Pilots like to carry a 160 g action camera above the nose. Design its mount on the drone's roof plate; 3,000 a year.

Datum: midpoint of the rear pair of M3 roof screws, on the roof's upper face; Y forward. The rear screws are at X ±12.2, the front pair at X ±14, Y +39. These four hold the mount.

The action camera has two prongs, 3 mm thick and 6.2 mm apart centre to centre, and brings its own M5 thumb screw. The nut, 8 mm across flats and 4.7 mm high, stays with the mount and must not fall out when the screw is removed.

Under full thrust the camera presses down with 14 N, and it is thrown about in crashes. A battery pad ends at Y -7.5. A video camera looks up past the nose, so keep X ±8 open ahead of Y +37.

A rigid mount would pass every crash on to the camera and the roof, so this one is moulded in TPU. The drawback is that it nods under thrust, and I spend the shape on stiffness.

The base is 2.5 mm thick and spreads to all four screws. Three fingers, 2.9 mm thick with 3.3 mm gaps at the bolt, take the two prongs. The bolt is 12.5 mm up, and the fingers run down from it in 45° flanks, so they are widest where they bend most. Two cross ribs, 11 mm high, tie them to the screws.

The nut sits in a pocket 7.7 mm across flats, so the TPU grips it, behind a lip of 7.3 mm that keeps it in. One side core forms bolt hole and pocket, and the soft lip strips off it. The front edge is notched for the video camera.

The screw heads bear on TPU, which settles: they need thread lock and a look after crashes.

CAD program (build123d, mm):

```python
"""Camera base. Carries an action camera above the nose.
The origin is on the roof's upper face, 29 mm behind the brief's datum: y here is the brief's Y + 29.
The camera's own thumb screw draws the three fingers onto its two, against the captive nut."""

import math
from build123d import *

DRAFT = 1
CORE_DRAFT = 0.5  # in their bores and on faces that grip
M3_CLEAR = 3.2
M5_CLEAR = 5.2
M5_NUT_H = 4.7
LEAD_IN = 0.4
NOSE_POST = (14, 68)
FRONT_POST = (12.2, 29)
BASE = [(0, 25, 0), (16, 25, 3.8), (16, 36, 2), (14, 40, 4), (14, 57, 4), (17.2, 62, 3), (17.2, 71.4, 3.2),
        (11.5, 71.4, 2.8), (8, 64.5, 3), (0, 64.5, 0)]
BASE_T = 2.5
BRACES = [[(0, 34.3, 0), (6, 34.3, 2), (9, 32.1, 2), (15.3, 32.1, 1), (15.3, 35.4, 1), (8.5, 38.5, 3), (0, 38.5, 0)],
          [(0, 57.5, 0), (9, 57.5, 3), (16.2, 62, 1.5), (16.2, 64.9, 1), (10.5, 64.9, 2), (6.5, 61.7, 2), (0, 61.7, 0)]]
BRACE_H = 11  # two ribs tie the fingers to the four screws, and leave the camera 40 degrees of tilt
FINGER_T, FINGER_GAP, FINGER_R = 2.9, 3.3, 7.5  # three-finger action camera joint, M5, at the bolt's height
FINGER_Y, FINGER_Z, FINGER_FLANK, FINGER_FOOT = 48, 12.5, 45, 25.5
NUT_BOSS_R, NUT_SEAT_AF = 6.3, 7.7
NUT_LIP, NUT_LIP_AF = 1, 7.3  # keeps the nut in when the camera's thumb screw is out
NUT_BOSS_POCKET = (3.4, 8, 6.3)  # cored from below: width, length, depth


def contour(corners):
    """A face inside the corners, each rounded by its radius."""
    points = [Vector(x, y) for x, y, _ in corners]
    if sum(a.cross(b).Z for a, b in zip(points, points[1:] + points[:1])) < 0:
        return contour(corners[::-1])
    with BuildSketch() as face:
        with BuildLine():
            ends = []
            for before, corner, after, (*_, radius) in zip(points[-1:] + points, points, points[1:] + points[:1], corners):
                come, go = (corner - before).normalized(), (after - corner).normalized()
                reach = radius * math.tan(math.radians(come.get_angle(go)) / 2)
                ends.append((corner - come * reach, corner + go * reach, come))
                if radius:
                    TangentArc(*ends[-1][:2], tangent=come)
            for (_, start, _), (end, _, come) in zip(ends[-1:] + ends, ends):
                assert (end - start).dot(come) > 0.01, f"two radii overlap at {end}"
                Line(start, end)
        make_face()
    return face.sketch


def drafted(sketch, height, angle=DRAFT):
    """The sketch drawn out along Z, narrowing as it goes."""
    bodies = []
    for face in sketch.faces():
        with BuildPart() as body:
            extrude(face, amount=height, dir=(0, 0, 1))
            draft(body.faces() - body.faces().filter_by(Plane.XY), Plane(face.center(), z_dir=(0, 0, height)), angle)
        bodies.append(body.part)
    return bodies


def lean(height, angle=DRAFT):
    return height * math.tan(math.radians(angle))


def mirrored(corners):
    return [(-x, y, radius) for x, y, radius in reversed(corners)]


def across(half):
    """The whole of an outline that is symmetric about the centreline."""
    return [c for c in half if c[0] or c[2]] + [c for c in mirrored(half) if c[0]]


def pair(*points):
    return [(side * x, y) for x, y in points for side in (1, -1)]


FRONT_POSTS = pair(NOSE_POST, FRONT_POST)
FINGER_PITCH = FINGER_T + FINGER_GAP
NUT_X = FINGER_PITCH + FINGER_T / 2
NUT_BOSS_X = NUT_X + M5_NUT_H + NUT_LIP
NUT_SEAT = Plane((NUT_X, FINGER_Y, FINGER_Z), x_dir=(0, 1, 0), z_dir=(1, 0, 0))


def finger_bore(beyond=LEAD_IN):
    """The way of the action camera's M5 thumb screw, and the pocket of its nut behind a lip."""
    with BuildPart() as bore:
        with BuildSketch(NUT_SEAT.offset(-2 * NUT_X - 1)):
            Circle(M5_CLEAR / 2)
        extrude(amount=2 * NUT_X + 1, taper=-CORE_DRAFT)
        with BuildSketch(NUT_SEAT):
            RegularPolygon(NUT_SEAT_AF / 2, 6, major_radius=False)
        extrude(amount=M5_NUT_H, taper=-CORE_DRAFT)
        with BuildSketch(NUT_SEAT.offset(M5_NUT_H)):
            RegularPolygon(NUT_LIP_AF / 2, 6, major_radius=False)
        extrude(amount=NUT_LIP + LEAD_IN, taper=-20)
        extrude(bore.faces().sort_by(Axis.X)[-1], amount=beyond)
    return bore.part


def nut_boss_pocket():
    width, length, depth = NUT_BOSS_POCKET
    with BuildSketch() as mouth:
        with Locations((NUT_X + M5_NUT_H / 2 - LEAD_IN, FINGER_Y)):
            RectangleRounded(width, length, 1)
    return drafted(mouth.sketch, depth)[0]


def crown(radius, flank):
    """In the YZ plane: an arc round the bolt, with straight flanks at that angle down to the top plate."""
    spread = (FINGER_Z + radius * math.cos(math.radians(flank))) / math.tan(math.radians(flank))
    with BuildSketch(Plane.YZ) as face:
        with BuildLine():
            arc = CenterArc((FINGER_Y, FINGER_Z), radius, 90 - flank, 2 * flank)
            Polyline(arc @ 1, ((arc @ 1).X - spread, 0), ((arc @ 0).X + spread, 0), arc @ 0)
        make_face()
    return face.sketch


top = FINGER_Z + FINGER_R + 1
with BuildPart(mode=Mode.PRIVATE) as fingers:
    with BuildSketch(mode=Mode.PRIVATE) as plan:
        with Locations((0, FINGER_Y)):
            with GridLocations(FINGER_PITCH, 0, 3, 1):
                Rectangle(FINGER_T + 2 * lean(FINGER_Z), FINGER_FOOT)
    add(drafted(plan.sketch, top))
    extrude(crown(FINGER_R, FINGER_FLANK), amount=NUT_BOSS_X, both=True, mode=Mode.INTERSECT)
with BuildPart(mode=Mode.PRIVATE) as boss:
    with BuildSketch(Plane.XZ):
        Polygon((FINGER_PITCH, 0), (NUT_BOSS_X + lean(FINGER_Z), 0), (NUT_BOSS_X - lean(top - FINGER_Z), top), (FINGER_PITCH, top), align=None)
    extrude(amount=-2 * FINGER_Y)
    extrude(crown(NUT_BOSS_R, 90 - 2 * DRAFT), amount=2 * NUT_BOSS_X, both=True, mode=Mode.INTERSECT)
with BuildPart() as part:
    add(drafted(contour(across(BASE)), BASE_T))
    for brace in BRACES:
        add(drafted(contour(across(brace)), BRACE_H))
    add(fingers.part)
    add(boss.part)
    add(finger_bore(), mode=Mode.SUBTRACT)
    add(nut_boss_pocket(), mode=Mode.SUBTRACT)
    with Locations(*FRONT_POSTS):
        Hole(M3_CLEAR / 2)

result = part.part
```
